A fuel pump's bowl is held up by a swinging yoke with a thumb nut at its middle. Design the yoke. Datum: the axis of its two pivot holes, with depth measured down.

- Pivot holes: 3.4 mm, blind, 6 mm deep, in opposite faces 60.4 mm apart. Their mouths are countersunk to 4.2 mm, 0.4 mm deep. The yoke must go in after the pump is built.
- Between them: a round casting 60 mm across, from 1 to 7 mm deep, then a bowl 47.2 mm across with its base 50.9 mm deep.
- Nut: 20.8 mm across, 12.8 mm high, on a stud clamped round the yoke's middle. It presses up on the base and must back off 9 mm before the yoke swings aside.
- Load: 600 N at the middle.
- Opened by hand at each cleaning; road dirt, -20 to +100 °C.
- 20,000 a year.

The yoke has to spring open by 10 mm a side to enter its holes, then carry 300 N in each leg. One piece of 3.2 mm spring steel wire does both. It is bent on a wire former, zinc plated and baked, since plating can embrittle hard wire.

The ends turn inward as hooks that press on the holes' floors. Sprung into the holes, the legs stand 65.4 mm apart at the top, centre to centre, and bow in slightly, so they pass the casting's lower edge with about 0.5 mm to spare. They lean in more sharply from 45 mm down to shorten the bottom bar, which reduces its bending.

The nut sets the depth: 50.9 + 12.8 + 9 = 72.7 mm. The bar's centre is at 74.5 mm, so its top is at 72.9.

Each leg is bent 3° further in at the bottom corner than the holes need, which brings its hook in by 4 mm. The program draws the yoke free, with its legs 57.6 mm apart at the top. Hooks that only touched the floors would be pushed back with about 52 N under load, so the bar's middle would see (300 × 30 − 52 × 74.5) / 3.22 = about 1,600 MPa, beyond the yield of ordinary hard-drawn wire. With the further bend the floors push back with about 70 N, and the bending stress is about 1,200 MPa by estimate. That is still high, and is to be tested. Fitting takes 10 mm of spring a side, 6 for the holes' depth and 4 for the further bend, at about 1,040 MPa in the bar. The hooks' inside radius is only 1.6 mm, half a wire, so the wire must pass a tight wrap test.

The part in OpenSCAD (millimetres):

```openscad
// Bail.

$fn = 96;

RING_R = 30;
HOOK_DEPTH = 6;
// hard-drawn spring wire; 1200 MPa under the 600 N of an oiled nut at 1 N m
WIRE_D = 3.2;
BAIL_H = 74.5;
HOOK_R = 3.2;
BAIL_R = 6;
// the legs are bent 3 degrees further in, so the hooks bear on the holes' floors
HOOK_FACE = RING_R + 0.2;
BAIL_PINCH = 3;
BAIL_SIDE = [[HOOK_FACE - HOOK_DEPTH, 0], [32.7, 0], [29.4, -45], [15.3, -BAIL_H]]; // before the further bend
BAIL_RADII = [HOOK_R, BAIL_R, BAIL_R, BAIL_R, BAIL_R, HOOK_R];

// A point of the leg, turned further in about the bottom corner.
function pinched(point) =
    let (foot = BAIL_SIDE[3], d = point - foot, c = cos(BAIL_PINCH), s = sin(BAIL_PINCH))
    foot + [d.x * c - d.y * s, d.x * s + d.y * c];

// The middle of the free wire.
function bail_line() =
    let (side = [for (point = BAIL_SIDE) pinched(point)])
    [
        for (p = side) [-p.x, p.y],
        for (i = [len(side) - 1 : -1 : 0]) side[i]
    ];

function heading(from, to) = atan2(to.y - from.y, to.x - from.x);

// Stations [x, z, heading] along the bend at a corner.
function bend(before, corner, after, radius) =
    let (
        h = heading(before, corner),
        change = heading(corner, after) - h,
        turn = atan2(sin(change), cos(change)),
        r = sign(turn) * radius,
        setback = radius * tan(abs(turn) / 2),
        start = corner - setback * [cos(h), sin(h)],
        centre = start + r * [-sin(h), cos(h)],
        steps = ceil($fn * abs(turn) / 360)
    )
    [
        for (i = [0 : steps])
            let (a = h + turn * i / steps)
            [centre.x + r * sin(a), centre.y - r * cos(a), a]
    ];

// A round wire through the stations, its ends square to the path.
module wire(stations, d) {
    n = $fn;
    last = len(stations) - 1;
    points = [
        for (s = stations, j = [0 : n - 1])
            let (a = 360 * j / n, u = d / 2 * cos(a), v = d / 2 * sin(a))
            [s[0] - u * sin(s[2]), v, s[1] + u * cos(s[2])]
    ];
    faces = [
        [for (j = [n - 1 : -1 : 0]) j],
        for (i = [0 : last - 1], j = [0 : n - 1])
            let (k = (j + 1) % n)
            [i * n + j, i * n + k, (i + 1) * n + k, (i + 1) * n + j],
        [for (j = [0 : n - 1]) last * n + j]
    ];
    polyhedron(points = points, faces = faces, convexity = 4);
}

module bail() {
    line = bail_line();
    end = len(line) - 1;
    path = [
        [line[0].x, line[0].y, heading(line[0], line[1])], // square to the hook
        for (i = [1 : end - 1])
            each bend(line[i - 1], line[i], line[i + 1], BAIL_RADII[i - 1]),
        [line[end].x, line[end].y, heading(line[end - 1], line[end])]
    ];
    wire(path, WIRE_D);
}

bail();
```
